This part carries a wrist joint's output from its gear to the next module: 36 N m at peak, in twist and in bending. Measure from the joint face, positive toward the gear.

- Gear: its face is at +7.5, with a 50 mm register and eight M3 on a 44 circle, the first at 22.5°. An O-ring in that face, 37 bore and 0.6 cord, seals the grease against this part.
- Next module: port bored 68 H7, at least 11.5 deep, outside about 78. Eight M3 radial screws come in at −5.5, the first at 22.5°, and a 3 mm pin at −7.5, at 0°, which stands up to 3 into the bore. A rubber band covers the screws, except at the arm's tool flange, where they lie open. The joint must be sealed.
- Housing: its nose starts at +3.5 and holds a dust seal, 64 bore and 3 wide.
- On the axis: a 12 mm tube with a 10 bore, held firmly, and a shaft seal 22 outside and 3 wide at the gear's face.

It shows from outside. 1,500 a year.

Everything here but the pin's notch is round and concentric, so it is turned from 6061-T6 and then drilled; the notch is milled. The dust seal's 64 mm track is polished. It is bare aluminium, so its wear under the lip is to be tested.

The spigot is 67.97 across, 10 long and held to a band of 0.025. A close fit matters because the radial screws grip by pulling the port's wall onto it. Its wall is 6, which gives the M3 threads their length. A groove takes a 1.5 O-ring, and a 3.02 notch meets the pin. The radial screws' holes lie behind that ring and run through the wall, so the screws go in with thread locker on the thread and under the head, which seals them.

A 78 rim, 3 thick, closes the seam with 0.5 to spare at the housing's nose. On the gear side a recess 2 deep centres the register. The eight gear screws sink their heads in 6.5 seats inside the spigot. The tube is pressed into an 11.96 bore and stops on a 1 mm lip.

CAD program (build123d, mm):

```python
"""Small output flange. The joint face lies on z = -63, with the gear above it."""

import math
from functools import cache
from build123d import *

CLEAR = {2.5: 2.9, 3: 3.4, 4: 4.5, 6: 6.6, 8: 9, 10: 11}
CAP_HEAD = {2.5: (4.5, 2), 3: (5.5, 2.5), 4: (7, 3), 6: (10, 5), 8: (13, 6), 10: (16, 8)}  # ISO 4762: head, key
LEAD = 0.5  # lead-in chamfer
SLIP = 0.03
PORT_PLAY = 0.03  # of a turned spigot in its bored port, so that the screws' preload goes into grip
TUBE_TIGHT = 0.04
PORT_PIN, PIN_BACK, PIN_PLAY = 3, 2.5, 0.02  # clocks each port: diameter, from the spigot's end, play in its notch
PORT_CORD, GROOVE_BACK, GROOVE_W = 1.5, 1, 2  # O-ring of each spigot: cord, from the port's face, its groove
SLANT = 20  # of the housing's rim and the cover's lower edge
SKIRT = 4  # the cover reaches this far over the housing
HEAD_T = 4.9
READ_GAP = 0.6
TRACK_H = 4
ENCODER_PLATE_T = 5
BOARD_T = 1.6
SPACER_H = 2
JOINT_SIZES = dict(  # large joint, small joint
    d=(116, 78),  # housing
    wall=(4, 3.5),
    out=(74, 63),  # origin to the output face
    port=(72, 52),  # origin to the port face
    blend=(3, 3),  # between barrel and port
    rim=(4, 3),  # the bright edge of the output flange
    cap_d=(121, 83),  # cover, ring and lid
    cover_low=(39, 27.5),  # the cover's slanted edge, on the axis
    ring_z=(76, 58.5),
    ring_h=(8, 7),
    lid_edge=(5, 4),
    lid_h=(7, 5.5),
    post_r=(46, 30.5),
    top_post=(10, 9),
    leg=(37, 35),  # under the encoder plate
    band_w=(12.5, 11),
    band_t=(1.5, 1.2),
    port_screws=(16, 8),  # radial, under the seam band
    port_room=(106, 70),  # inside the port's neck
    spigot_d=(100, 68),
    spigot_l=(12, 10),
    spigot_bore=(86, 56),
    m=(4, 3),  # screws of gear, flange and port
    screws=(12, 8),  # gear to housing
    spline_screws=(16, 8),  # output flange to gear
    first_screw=(0, 22.5),
    gear_d=(110, 70),  # hat-type strain wave gear, sizes 25 and 14
    gear_pcd=(102, 64),
    spline_d=(85, 50),
    spline_pcd=(77, 44),
    spline_w=(10, 6),
    teeth_d=(63.5, 35.5),
    race_d=(90, 54),  # circle of the crossed rollers
    race_w=(20, 12),
    hat_t=(3, 2.5),
    flange_t=(10, 7.5),  # output face to the gear
    dust_w=(4, 3),
    nose_seal=((30, 37, 4), (16, 22, 3)),  # bore, outside, width
    gear_seal=((35, 47, 5), (20, 32, 5)),
    spline_ring=((66, 1.5), (37, 0.6)),  # O-rings that shut the grease in, at flange and housing: bore, cord
    hat_ring=((93, 1.5), (57, 1)),
    front=((35, 47, 7), (20, 32, 7)),  # rotor bearings
    bore_snap=((48.2, 2.3, 1.5), (32.8, 1.5, 1.2)),  # flat wire snap rings at the front bearing's outer ring: groove, wall, thickness
    shaft_snap=((33.8, 2.3, 1.5), (19.2, 1.75, 1.2)),  # at its inner ring
    cam_snap=((30.8, 2.3, 1.5), (17.2, 1.75, 1.2)),  # and at the wave generator
    cam_recess=(4.5, 3),  # the wave generator's hub is set back for that ring
    cam_hub=(5.5, 4),  # and stands out behind
    rear=((30, 42, 7), (17, 26, 5)),
    steady=((25, 32, 4), (15, 21, 4)),  # bearing of the output encoder ring
    wave=((35, 41.6, 0.5), (21.4, 25.6, 0.3)),  # wave spring: bore, outside, sheet
    wave_h=(2, 1.4),
    web=(9, 7),
    stator_d=(76, 50),
    stator_bore=(56, 35),
    stack=(22, 14),
    winding=(5, 4),
    stator_z=(-8, -13),
    rotor_bore=(40, 26),
    poles=(16, 20),
    plate_z=(21, 7),  # seat of the bearing plate
    plate_t=(6.5, 4),
    rib_r=(47, 30.5),
    cam_seat=(32, 18),  # the wave generator's seat
    tail_d=(29, 16),  # seat of brake and motor encoder
    shaft_bore=(24, 13),
    tube_d=(22, 12),  # guard tube
    tube_bore=(19, 10),
    brake_d=(72, 48),
    brake_h=(18, 16),
    brake_pcd=(64, 40),
    track_d=(54, 38),  # motor encoder ring
    coil_r=(33, 21),  # the motor lead leaves the windings here
    lead_r=(50, 32),  # and rises here
    motor_d=(4, 2.6),
    motor_bend=(12.5, 8),
    motor_plug=("Motor plug", "Wrist motor plug"),
    window=((48, -8, 30), (28, -6, 20)),  # from the port into the barrel: wide, from, to
    power_d=(4.5, 3.4),  # 48 V pair
)


class Joint:
    """One size of joint, with the levels of its stack worked out from the output to the lid."""

    def __init__(self, name, column):
        self.name = name
        self.__dict__.update({key: pair[column] for key, pair in JOINT_SIZES.items()})
        self.inside = self.d - 2 * self.wall
        self.neck = self.d - 1
        self.seat_d = self.neck - 2 * self.band_t
        self.screw_back = self.band_w / 2  # port face to its screws
        self.port_angles = [(k + 0.5) * 360 / self.port_screws for k in range(self.port_screws)]
        self.floor_z = -self.out - self.m
        self.nose_z = self.rim + 0.5 - self.out
        self.spline_z = self.flange_t - self.out
        self.cam_z = self.spline_z + self.cam_recess
        self.cam_top = self.spline_z + self.spline_w + self.cam_hub
        self.race_z = self.spline_z + self.spline_w + 1
        self.gear_z = self.race_z + self.race_w + self.hat_t
        self.front_z = self.gear_z + self.gear_seal[2] + 2.5
        self.front_top = self.front_z + self.front[2]
        self.hub_z = self.front_top + 1
        self.sleeve_d = self.stator_d + 2 * self.wall
        self.plate_d = self.inside - 3
        self.plate_top = self.plate_z + self.plate_t
        self.brake_z = self.plate_top + 4
        self.brake_top = self.brake_z + self.brake_h
        self.encoder_z = self.plate_top + self.leg
        self.track_z = self.encoder_z - HEAD_T - READ_GAP - TRACK_H
        self.encoder_top = self.encoder_z + ENCODER_PLATE_T
        self.board_z = self.encoder_top + SPACER_H
        self.board_top = self.board_z + BOARD_T
        self.boss_z = self.board_top + self.top_post
        self.lid_z = self.ring_z + self.ring_h
        self.rim_z = self.cover_low + SKIRT
        self.rim_top = self.rim_z + self.d / 2 * math.tan(math.radians(SLANT))
        self.tube_z = self.floor_z + 1
        self.tube_l = self.encoder_top - 1 - self.tube_z
        self.head_r = self.track_d / 2 + 8.5  # the read head's outer end
        self.rise_r = self.inside / 2 - 2  # brake and encoder leads
        self.way_r = (self.sleeve_d + self.inside) / 4  # the harness runs here, between sleeve and wall
        self.bend_r = math.ceil(3.4 * self.power_d)


S = Joint("Small", 1)
DOWN = (Align.CENTER, Align.CENTER, Align.MAX)


def polar(r, angle, z=0):
    return Vector(r * math.cos(math.radians(angle)), r * math.sin(math.radians(angle)), z)


def circle_of(count, first=0):
    return [first + 360 * k / count for k in range(count)]


def around(r, angles, z=0):
    """Places on a bolt circle, x outward."""
    return [Location(polar(r, a, z), (0, 0, a)) for a in angles]


def radial(r, angles, z=0):
    """Places on a round face, z outward."""
    return [Location(Plane(polar(r, a, z), x_dir=(0, 0, 1), z_dir=polar(1, a))) for a in angles]


def chamfered(corners):
    """A section's corners (diameter, z[, chamfer]) as points (radius, z)."""
    plain, points = [Vector(c[0] / 2, c[1]) for c in corners], []
    for k, (corner, at) in enumerate(zip(corners, plain)):
        beside = (plain[k - 1], plain[(k + 1) % len(plain)])
        points += [at + (p - at).normalized() * corner[2] for p in beside] if len(corner) > 2 else [at]
    return [(round(p.X, 4), round(p.Y, 4)) for p in points]


def turned(corners):
    """The solid of revolution of a section."""
    with BuildPart(mode=Mode.PRIVATE) as part:
        with BuildSketch(Plane.XZ):
            with BuildLine():
                Polyline(chamfered(corners), close=True)
            make_face()
        revolve(axis=Axis.Z)
    return part.part


def ring_section(bore, outside, low, high, edge=0):
    return [(d, z, edge) if edge else (d, z) for d, z in ((bore, low), (outside, low), (outside, high), (bore, high))]


def ring(*sizes):
    return turned(ring_section(*sizes))


def bored(d, deep):
    Cylinder(d / 2, deep, align=DOWN, mode=Mode.SUBTRACT)


def notch(angle, inner, wide, z, high):
    """A round-ended slot from the rim inward."""
    with BuildPart(mode=Mode.PRIVATE) as part:
        with BuildSketch(Plane.XY.offset(z)):
            with Locations(around(inner + 30, [angle])):
                SlotOverall(60, wide)
        extrude(amount=high)
    return part.part


def spigot_groove(spigot, face=0):
    """Its floor, from z, to z; the port's bore squeezes the O-ring by a fifth."""
    return spigot - 1.6 * PORT_CORD, face - GROOVE_BACK - GROOVE_W, face - GROOVE_BACK


def spigot_notch(spigot):
    """For the port's pin: inner end, width, and depth from the spigot's end."""
    return spigot / 2 - 4.5, PORT_PIN + PIN_PLAY, PIN_BACK + 2


def spigot_cuts(spigot, j, face=0):
    floor, low, high = spigot_groove(spigot, face)
    inner, wide, deep = spigot_notch(spigot)
    add(ring(floor, spigot + 1, low, high), mode=Mode.SUBTRACT)
    add(notch(0, inner, wide, face - j.spigot_l, deep), mode=Mode.SUBTRACT)


def spline_circle(j, z=0):
    return around(j.spline_pcd / 2, circle_of(j.spline_screws, j.first_screw), z)


def output_flange_section(j):
    end, step, seal_floor = -j.out - j.spigot_l, j.gear_d - 2 * j.dust_w, j.spline_z - j.nose_seal[2] - 0.2
    return [(j.tube_bore, j.floor_z, LEAD), (j.spigot_bore, j.floor_z), (j.spigot_bore, end, LEAD), (j.spigot_d - PORT_PLAY, end, 0.8), (j.spigot_d - PORT_PLAY, -j.out), (j.d, -j.out, 0.3), (j.d, j.rim - j.out, 0.3),
            (step, j.rim - j.out), (step, j.spline_z + 2, 1), (j.spline_d + SLIP, j.spline_z + 2, LEAD), (j.spline_d + SLIP, j.spline_z), (j.nose_seal[1], j.spline_z, LEAD), (j.nose_seal[1], seal_floor),
            (j.tube_d - TUBE_TIGHT, seal_floor, LEAD), (j.tube_d - TUBE_TIGHT, j.tube_z), (j.tube_bore, j.tube_z)]


def output_flange(j):
    with BuildPart() as part:
        add(turned(output_flange_section(j)))
        with Locations(spline_circle(j, -j.out)):
            bored(CAP_HEAD[j.m][0] + 1, j.m)
            Hole(CLEAR[j.m] / 2)
        with Locations(radial(j.spigot_d / 2, j.port_angles, -j.out - j.screw_back)):
            bored(j.m, (j.spigot_d - j.spigot_bore) / 2 + 1)
        spigot_cuts(j.spigot_d, j, -j.out)
    return part.part


@cache
def make_small_output_flange():
    return output_flange(S)


result = make_small_output_flange()
```
